Cargo hangs from this rail under a drone. Measured from its middle, two posts with 16.3 mm bores, each 22 mm long, hold it at ±235.2 mm, and it may not stick out beyond them except for an end plug. In each post a level screw, 2.9 mm thick, must lock it 5 mm inboard of the post's centre. Four hangers with 16.4 mm holes are threaded on at ±44.5 and ±133.5 mm. Together they pull down with 350 N at full thrust. It gets wet, and 3,000 are made each year.

The bores call for a 16 mm tube, and the posts' outer faces set its length at 492.4 mm. What remains is the wall and the alloy.

I treat the tube as simply supported at the posts, which is the worst case. Each post carries 175 N and each hanger pulls with 87.5 N, so the bending in the middle is 175 × 235.2 − 87.5 × (133.5 + 44.5) = 25,600 N mm. A 1.5 mm wall has a section modulus of 227 mm³, which gives 113 MPa. That is well under half the yield strength of 6061-T6, so a dearer alloy would gain nothing. The sag is about 5 mm at full thrust.

Drawn tube is sawn to length, drilled in a jig and anodised. The only holes are 3.1 mm cross holes, 16 mm from each end, for the locking screws. They run level, at the height of the axis, and lie inside the posts, where the tube is hardly bent.

The model, in build123d:

```python
"""Rear rail. It runs along X from one end, so the middle, from which the brief measures, is at X = 246.2. Z is up."""

import math
from build123d import *

GEAR_D = 16
GEAR_WALL = 1.5
SKID_Y = 340
LEG_SPLAY = 25
SIN = math.sin(math.radians(LEG_SPLAY))
BRACE_S = 248
GEAR_PIN_HOLE = 3.1
POST_PIN_Y = -5
BRACE_Y = SKID_Y - BRACE_S * SIN
POST_W = 22
UP = (Align.CENTER, Align.CENTER, Align.MIN)
X = Vector(1, 0, 0)
Y = Vector(0, 1, 0)


def pin_holes(along, *places):
    """Holes for the posts' locking screws, right through the tube."""
    return [(tuple(X * x - along * (GEAR_D / 2)), along, GEAR_PIN_HOLE, GEAR_D + 2) for x in places]


REAR_RAIL_L = 2 * BRACE_Y + POST_W
REAR_RAIL_HOLES = pin_holes(Y, POST_W / 2 - POST_PIN_Y, REAR_RAIL_L - POST_W / 2 + POST_PIN_Y)


def boss(at, along, d, length, mode=Mode.ADD):
    with Locations(Plane(at, z_dir=along)):
        Cylinder(d / 2, length, align=UP, mode=mode)


def bore(at, along, d, depth, lead_in=0):
    boss(at, along, float(d), depth, Mode.SUBTRACT)
    if lead_in:
        with Locations(Plane(at, z_dir=along)):
            Cone(d / 2 + lead_in, d / 2, lead_in, align=UP, mode=Mode.SUBTRACT)


d = GEAR_D
wall = GEAR_WALL
length = REAR_RAIL_L
drilled = REAR_RAIL_HOLES

with BuildPart() as part:
    with BuildSketch(Plane.YZ):
        Circle(d / 2)
        Circle(d / 2 - wall, mode=Mode.SUBTRACT)
    extrude(amount=length)
    for hole in drilled:
        bore(*hole)

result = part.part
```
